Conductor between two circuit boards that meet at a right angle inside a battery pack. It carries the pack's full current; one serves plus, another minus.

- **Datum:** upper face of the horizontal tab board, on the axis of its hole.
- **Tab board:** 1.6 mm thick, plated hole of 3.0 mm. A plastic deck lies 2.4 mm below its underside.
- **Upright protection board:** rear face 4.5 mm in front of the datum axis, 1.6 mm thick, plated hole of 3.0 mm with its axis 4.3 mm above the datum. It is pushed on from the front after the conductor stands in the tab board.
- **Beside it:** the conductor of the other pole, 11 mm away between axes, at up to 28.4 V.
- **Above:** the pack's lid, 7.7 mm over the datum.
- **Current:** 45 A shared by two packs, so 22.5 A.
- **Support:** each board has its own screws.
- **Environment:** cabinet air to 40 °C; assembly is by hand.
- **Quantity:** 12,000 a year.

Two round holes at a right angle, only a few millimetres apart, suit a piece of round wire with one bend.  I take copper for its low resistance, and tin it so that it still solders well after storage.

The wire is 2.8 mm thick, which leaves 0.1 mm all round for solder in the 3.0 mm holes. Its 6.2 mm² over 13 mm lose 22.5² × 0.0175 × 0.013 / 6.2 ≈ 0.02 W.

The bend has a radius of 4.2 mm at the wire's middle. It starts 0.1 mm above the tab board and ends 0.3 mm before the upright one, so both holes hold straight wire and the second board slides on freely. A radius of 5 mm would put the curve inside the holes.

Each end stands 1.4 mm out of its board for the solder fillet; the lower one stays 1 mm clear of the deck. Between the two poles 8.2 mm of air remains, so the wire needs no sleeve.

CAD program (CadQuery, mm):

```python
"""Link. A bent copper wire from the tab board's face, at y = 0, into the protection board."""

import cadquery as cq

PCB = 1.6
STANDOFF_L = 5
WALL = 2
CELLS = 8
CELL_L = 117
CELL_T = 6
CELL_Y = -65.5
PAD_GAP = 1.5
PLATE = (54, 119, 1.5)
BAND_T = 0.3
CELL_PITCH, STACK_Z = CELL_T + PAD_GAP, WALL + BAND_T + PLATE[2]
PAD_Z = [STACK_Z + PAD_GAP / 2 + k * CELL_PITCH for k in range(CELLS + 1)]
STACK_TOP = PAD_Z[-1] + PAD_GAP / 2
CARRIER_Y = CELL_Y + CELL_L + 1.5
DECK = 1.5
RAIL_H = 2.4
TAB_BOARD_Y = CARRIER_Y + DECK + RAIL_H
GUARD_Z = STACK_TOP + STANDOFF_L
LINK_Y = 62.8
LINK_Z = 65.8
LINK_D = 2.8
LINK_R = 4.2
PIN_L = 3

rise = LINK_Y - TAB_BOARD_Y - PCB
path = (
    cq.Workplane("YZ")
    .moveTo(-PIN_L, 0)
    .lineTo(rise - LINK_R, 0)
    .tangentArcPoint((LINK_R, LINK_R))
    .lineTo(rise, GUARD_Z + PIN_L - LINK_Z)
)
link = cq.Workplane("XZ", origin=(0, -PIN_L, 0)).circle(LINK_D / 2).sweep(path)

result = link
```
